Five thin wires run up inside a robot's turning mast, close beside a second shaft that moves against it. They need a guard over the whole height. The datum is the lower end of the mast's hollow shaft.

- Wires: one bundle, 2.5 mm across.
- Hollow shaft: from 0 to 126 mm up, its bore has a groove 5.05 mm wide, with its floor 24.5 mm from the axis.
- Top: a plastic bush with a socket of 5.1 mm bore, 22 mm from the axis, open below at 633 mm and closed by a step at 638 mm.
- Bottom: a bought nylon bush for a 4 mm hole will cover the edge.
- The inner shaft is 35 mm across and turns up to 116° against the mast.
- The mast is 304 stainless and turns at up to 240°/s.
- Class 1 air; no part may shed dust.
- Quantity: 300 a year.

Loose wires would touch the inner shaft and be rubbed through, so they go into a stiff, straight tube. Drawn 304 tube of 5 × 0.5 mm fits groove and socket, and its 4 mm bore passes the 2.5 mm bundle. It only needs sawing, deburring and passivating.

The tube is bonded into the groove and then stands free for 507 mm up to the bush. Its inner side is 19.5 mm from the axis, 2 mm clear of the shaft. Turning hardly loads it: the free length weighs 0.028 kg, and 0.028 × 0.022 × 4.19² = 0.01 N. A thin wall is therefore enough.

At 637 mm it ends 1 mm short of the socket's step. With that gap, small errors in length don't push against the bush. Being of the mast's own steel, it also grows with the mast when the drive warms it.

The part in OpenSCAD (millimetres):

```openscad
// Wire conduit. It turns with the mast, and keeps the wrist's wires off the inner shaft

$fn = 96;

OUTER_SHAFT_Z = 144;
CONDUIT_D = 5;
CONDUIT_WALL = 0.5;
CONDUIT_SOCKET = 5;
SPIDER_Z = 777;
diameter = CONDUIT_D;
wall = CONDUIT_WALL;
length = SPIDER_Z + CONDUIT_SOCKET - 1 - OUTER_SHAFT_Z;

module length_of_tube() {
    linear_extrude(height = length)
        difference() {
            circle(d = diameter);
            circle(r = diameter / 2 - wall);
        }
}

length_of_tube();
```
